The lid of a laboratory centrifuge is held shut by a swinging pawl. This part carries the pawl at a distance from its bracket. Distances are from the bracket's face on the pawl's side.

- Bracket: 2 mm steel with a 4.1 mm hole.
- Pawl: 2 mm stainless steel with a 4.2 mm bore; its near face is 10 mm from the bracket. It swings up to 11° at each closing and opening, with at most 0.3 mm of end play.
- The pawl goes on after this part is fixed to the bracket, and must come off again for service.
- A 50 N pull on the locked lid reaches the pawl at right angles to the pivot.
- Between bracket and pawl, the tags of a switch pass 5.2 mm from the pivot's axis.
- Drips of water, detergent or ethanol may fall on it.
- Quantity: 3,000 a year.

One end is permanent and the other must come apart, so the pivot is riveted into the bracket and the pawl is kept on by a spring clip.

A 7 mm collar, 9.9 mm long, sets the pawl's distance. It also gives the riveting a shoulder to pull against, and stays 1.7 mm from the switch's tags. Behind the bracket the 4 mm spigot is upset to a head 6 mm wide and 1 mm high.

The pawl turns on a 4 mm journal, 2.2 mm long up to the clip's groove. That leaves the 2 mm pawl free to swing with 0.2 to 0.25 mm of end play. The groove is 3.2 mm in diameter and 0.65 mm wide, for a standard clip.

The lid's pull acts at the pawl's middle, 11 mm from the bracket. If the spigot alone takes the bending there, it sees 50 × 11 / 6.3 = 88 MPa, well under the 235 MPa yield of S235. This mild steel also upsets without cracking. The part is turned from bar and zinc plated before riveting.

The part in build123d (millimetres):

```python
"""Pawl pivot. z = 0 is the bracket's face. Before riveting, the head is a longer spigot of the same volume."""

from build123d import *

UP = (Align.CENTER, Align.CENTER, Align.MIN)
DOWN = (Align.CENTER, Align.CENTER, Align.MAX)
LOCK_X, BRACKET_X, LOCK_T = -4.5, 6.5, 2
PIVOT_D = 4
COLLAR_D, PIVOT_GROOVE = 7, (3.2, 0.65)  # for a DIN 6799 3.2 clip
COLLAR_L, JOURNAL_L, RIVET_HEAD = BRACKET_X - LOCK_X - LOCK_T / 2 - 0.1, LOCK_T + 0.2, (6, 1)
riveted = True

(head_d, head_h), (groove_d, groove_w) = RIVET_HEAD, PIVOT_GROOVE
with BuildPart() as pivot:
    Cylinder(COLLAR_D / 2, COLLAR_L, align=UP)
    Cylinder(PIVOT_D / 2, COLLAR_L + JOURNAL_L + 2.2, align=UP)
    Cylinder(PIVOT_D / 2, LOCK_T, align=DOWN)
    with Locations((0, 0, -LOCK_T)):
        if riveted:
            Cylinder(head_d / 2, head_h, align=DOWN)
        else:
            Cylinder(PIVOT_D / 2, head_h * (head_d / PIVOT_D) ** 2, align=DOWN)
    with BuildSketch(Plane.XY.offset(COLLAR_L + JOURNAL_L)):
        Circle(PIVOT_D)
        Circle(groove_d / 2, mode=Mode.SUBTRACT)
    extrude(amount=groove_w, mode=Mode.SUBTRACT)

result = pivot.part
```
